- One of two parallel beams that carry a hand-cranked fruit crusher across an open bucket. The same piece serves at front and rear.
- Bucket rims are 347 to 400 mm across; the beam must reach at least 50 mm past them at each end. The shelf is 700 mm long.
- Datum: middle of the beam's length and width.
- On top: bearing blocks with a 20 mm wide base, flush with the outer side. Three M6 bolts pass down through the beam at 0 and ±55 mm, 2.5 mm outward of the middle.
- Inner side: two steel cross members, 25 mm deep, welded on between 80 and 105 mm either side of the middle, level with the top.
- Underside: rim stops held by M4 screws, at ±140 mm when in front and at ±178, ±196 or ±214 mm when at the rear.
- Load: 720 N at mid-length, on supports up to 400 mm apart.
- Hosed down outdoors; carried by hand.
- 4,000 a year.

A hollow section gives stiffness for little mass, and a square one gives flat seats on three sides. I take 25 x 25 x 2 mm tube in S235: it matches the 25 mm cross members and leaves room for the 20 mm blocks.

With 720 N in the middle of a 400 mm span, the moment is 72 N m. The section less its bolt holes has about 970 mm³, so the stress is near 74 MPa, far below yield.

The length is 590 mm, 95 mm past the widest rim at each end and well within the shelf.

The tube is sawn square. The 6.2 mm bolt holes go through both walls and are drilled in a jig after welding, so that distortion can't shift the bearings. The M4 holes are in the lower wall only. All eight are in every bar, so one piece fits front and rear, and the unused ones drain the tube. Powder coating comes last.

CAD program (CadQuery, mm):

```python
"""Bar."""

import cadquery as cq

TUBE, TUBE_WALL, TUBE_R = 25, 2, 3
BAR_L = 590
BAR_Y = 90
BUFFER_X = 140
REAR_BUFFER_XS = (178, 196, 214)  # places for rims to 348, 374 and 404 across
CENTRES = 55
BLOCK_W = 20
BLOCK_Y = BAR_Y + (TUBE - BLOCK_W) / 2
BOLT_HOLE = 6.2

bore = (
    cq.Workplane("XY")
    .box(BAR_L, TUBE - 2 * TUBE_WALL, TUBE - 2 * TUBE_WALL)
    .edges("|X")
    .fillet(TUBE_R - TUBE_WALL)
)
bolt_holes = (
    cq.Workplane("XY", origin=(0, BAR_Y - BLOCK_Y, 0))
    .rarray(CENTRES, 1, 3, 1)
    .circle(BOLT_HOLE / 2)
    .extrude(TUBE, both=True)
)
buffer_holes = (
    cq.Workplane("XY")
    .pushPoints([(side * x, 0) for side in (1, -1) for x in (BUFFER_X, *REAR_BUFFER_XS)])
    .circle(2)
    .extrude(-TUBE)  # M4; the spare holes drain the tube
)

result = (
    cq.Workplane("XY")
    .box(BAR_L, TUBE, TUBE)
    .edges("|X")
    .fillet(TUBE_R)
    .cut(bore)
    .cut(bolt_holes)
    .cut(buffer_holes)
)
```
